Two of these identical halves, joined mouth to mouth, make the right-hand screw float of an amphibious pipe crawler; the float must stay airtight at 10 m depth and drive through silt with a two-start left-hand flight, 176 mm across and of 208 mm lead, at up to 11 N m. Measured from the joint face, an aluminium sleeve 134.5 mm in diameter is glued in, reaches 18 mm inside and has four blind M3 threads, equally spaced, 6 mm from the face, while the outer end lies at 303 mm and receives a hub 52 mm in diameter for 19 mm, then 26 mm to a depth of 41 mm, with a screw head reaching 47.2 mm and four radial M4 threads 8 mm from the end. Each half displaces at least 3.8 litres, and 240 are needed a year.

The half has to be light, hollow and watertight, with a helix outside, and it repeats 240 times a year. That justifies an injection mould in PC-ABS, with four slides to free the flights. The slides must part along the flights' crests and cross from one to the next on the plain body: with straight partings they would lock, because at a slide's edge a flight leans about 6 mm from root to tip and tapers only 1 mm a side.

- The body is 140 mm across, and displaces about 4.3 litres.
- The wall is 2.5 mm at the mouth and thickens inward, because the core has 0.55 degrees of draft. At 10 m the thinnest wall, held round by the sleeve, buckles at about 0.17 MPa against 0.1 MPa of water.
- Flights taper from 5 mm at the root to 3 mm at the tip, with 2.5 mm root radii against cracking. They fade out from 200 mm on and end on the dome.
- The hub sits in a closed well with 3.2 mm walls. Ribs surround its four screw holes, so no hole opens into the air chamber.
- The seam holes are countersunk, which leaves the outside smooth.

CAD program (CadQuery, mm):

```python
"""Right float half."""

import math
import cadquery as cq

CLEAR = {2: 2.4, 2.5: 2.9, 3: 3.4, 4: 4.5, 5: 5.5, 6: 6.6, 8: 9}
COUNTERBORE = {2.5: 5, 3: 6, 4: 8, 5: 9.5}

FLOAT_D, FLIGHT_D, FLIGHT_LEAD, FLIGHT_STARTS, FLOAT_HALF = 140, 176, 208, 2, 303
FLOAT_WALL, FLOAT_DRAFT, DOME_R = 2.5, 0.55, 69.3
FLIGHT_ROOT, FLIGHT_TIP = 5, 3
FLIGHT_FILLET, FLIGHT_FLATTENS = 2.5, 8  # the root's radius, and the height below which a flight flattens into the dome
FLIGHT_FADES, FLIGHT_ENDS = 200, 292
FLOAT_END_D = 58
SEAM_SCREW_Z = 6
HUB_D = 52
HUB_SEAT = 19
HUB_LENGTH = 41
HUB_SCREW_Z, HUB_SCREW_R = 8, 35
FLOAT_SCREW_TURNS = (45, 135, 225, 315)


def about_z(shape, turn):
    return shape.rotate((0, 0, 0), (0, 0, 1), turn)


def turned(sketch, rounded):
    """Rounds corners of a sketch (radius, z) and revolves it about z."""
    for corner, radius in rounded:
        sketch = sketch.reset().vertices(cq.selectors.NearestToPointSelector((*corner, 0))).fillet(radius)
    return cq.Workplane("XZ").placeSketch(sketch.reset()).revolve(360, (0, 0, 0), (0, 1, 0))


def radial_holes(body, radius, z, wall):
    """Cuts a round hole at each screw; its wall (outward from radius, hole radius) runs from the bottom to the mouth."""
    tool = (
        cq.Workplane("XZ", origin=(radius, 0, z))
        .polyline([(wall[0][0], 0), *wall, (wall[-1][0], 0)])
        .close()
        .revolve(360, (0, 0, 0), (1, 0, 0))
    )
    for turn in FLOAT_SCREW_TURNS:
        body = body.cut(about_z(tool, turn))
    return body


DOME_Z = FLOAT_HALF - math.sqrt(DOME_R**2 - FLOAT_END_D**2 / 4)
SEAT_Z, WELL_Z, WELL_D, NOSE_WALL = FLOAT_HALF - HUB_SEAT, FLOAT_HALF - HUB_LENGTH - 9.5, 29, 3.2
NOSE_FILLET = NOSE_WALL / 2  # inside corners; the outside of each is one wall more


def float_radius(z):
    return FLOAT_D / 2 + (DOME_R - FLOAT_D / 2) * z / DOME_Z if z < DOME_Z else math.sqrt(DOME_R**2 - (z - DOME_Z) ** 2)


def flight_section(z):
    fade = min(max((z - FLIGHT_FADES) / (FLIGHT_ENDS - FLIGHT_FADES), 0), 1)
    height = (FLIGHT_D / 2 - float_radius(min(z, DOME_Z))) * (1 - fade) ** 1.4 - fade
    squash = min(max(height / FLIGHT_FLATTENS, 0.15), 1)
    toe, blend = min(height - FLIGHT_FLATTENS * squash, 0) - 0.3, FLIGHT_FILLET * squash
    nose, root, foot = FLIGHT_TIP / 2, FLIGHT_ROOT / 2, FLIGHT_ROOT / 2 + FLIGHT_FILLET

    def over(along, up):
        return (float_radius(z + along) + up, z + along)

    # each flank blends into the float
    section = (
        cq.Workplane("XZ")
        .polyline([over(foot, toe), over(foot, toe - 1), over(-foot, toe - 1), over(-foot, toe)])
        .threePointArc(over(-(root + 0.3 * FLIGHT_FILLET), toe + 0.3 * blend), over(-root, toe + blend))
        .lineTo(*over(-nose, height - nose * squash))
        .threePointArc(over(0, height), over(nose, height - nose * squash))
        .lineTo(*over(root, toe + blend))
        .threePointArc(over(root + 0.3 * FLIGHT_FILLET, toe + 0.3 * blend), over(foot, toe))
        .wire()
    )
    return about_z(section, 360 * z / FLIGHT_LEAD).val()


def air_chamber():
    mouth, boss, well = FLOAT_D / 2 - FLOAT_WALL, HUB_D / 2 + NOSE_WALL, WELL_D / 2 + NOSE_WALL
    waist, crown, eye = mouth - DOME_Z * math.tan(math.radians(FLOAT_DRAFT)), (boss + 0.8, FLOAT_HALF - 4.5), FLOAT_HALF - HUB_SCREW_Z
    step, root, floor = (boss, SEAT_Z - NOSE_WALL), (well + 0.4, SEAT_Z - NOSE_WALL), (well, WELL_Z - NOSE_WALL)
    profile = (
        cq.Workplane("XY")
        .polyline([crown, step, root, floor, (0, floor[1]), (0, 0), (mouth, 0), (waist, DOME_Z)])
        .radiusArc(crown, -DOME_R + 1)
        .wire()
        .val()
    )
    chamber = turned(
        cq.Sketch().face(profile),
        [(crown, NOSE_FILLET), (step, NOSE_FILLET + NOSE_WALL), (root, NOSE_FILLET), (floor, NOSE_FILLET + NOSE_WALL)],
    )
    rib = (
        cq.Workplane("YZ", origin=(boss - 1, 0, 0))
        .polyline([(-6.4, eye - 6.6), (6.4, eye - 6.6), (7, FLOAT_HALF), (-7, FLOAT_HALF)])
        .close()
        .extrude(35)
        .edges("|X")
        .edges("<Z")
        .fillet(6)
    )
    for turn in FLOAT_SCREW_TURNS:  # ribs round the hub screws
        chamber = chamber.cut(about_z(rib, turn))
    return (
        chamber.faces()
        .filter(lambda f: f.Center().z > SEAT_Z and f.geomType() in ("PLANE", "CYLINDER"))
        .edges()
        .filter(lambda e: e.geomType() != "LINE")
        .fillet(NOSE_FILLET / 2)
    )


def hub_well():
    seat = HUB_D / 2 + 0.1
    bottom, step, rim = (WELL_D / 2, WELL_Z), (WELL_D / 2 + 0.4, SEAT_Z), (seat, SEAT_Z)
    profile = cq.Sketch().polygon([(0, WELL_Z), bottom, step, rim, (seat + 0.2, FLOAT_HALF), (0, FLOAT_HALF), (0, WELL_Z)])
    return turned(profile, [(bottom, NOSE_FILLET), (step, NOSE_FILLET + NOSE_WALL), (rim, NOSE_FILLET)])


def make_left_float_half():
    sections = [flight_section(-13 + (FLIGHT_ENDS + 13) * k / 48) for k in range(49)]
    body = (
        cq.Workplane("XZ")
        .polyline([(FLOAT_END_D / 2, FLOAT_HALF), (0, FLOAT_HALF), (0, -20), (float_radius(-20), -20), (DOME_R, DOME_Z)])
        .radiusArc((FLOAT_END_D / 2, FLOAT_HALF), -DOME_R)
        .wire()
        .revolve(360, (0, 0, 0), (0, 1, 0))
    )
    for start in range(FLIGHT_STARTS):  # each flight, in four stretches
        for k in range(0, 48, 12):
            stretch = cq.Workplane(obj=cq.Solid.makeLoft(sections[k:k + 13]))
            body = body.union(about_z(stretch, 360 * start / FLIGHT_STARTS))
    body = body.cut(cq.Workplane("XY", origin=(0, 0, -30)).rect(200, 200).extrude(30))
    body = body.cut(air_chamber()).cut(hub_well())

    # hub screws: a clearance hole, and room for the head outside it
    clear, head = CLEAR[4] / 2, COUNTERBORE[4] / 2
    body = radial_holes(body, HUB_SCREW_R, FLOAT_HALF - HUB_SCREW_Z, [(-12, clear), (0, clear), (0, head), (20, head)])

    # countersunk seam screws
    clear, head = CLEAR[3] / 2, 1.12 * 3
    return radial_holes(body, FLOAT_D / 2, SEAM_SCREW_Z, [(-8, clear), (clear - head, clear), (0, head)])


result = make_left_float_half().mirror("XZ")
```
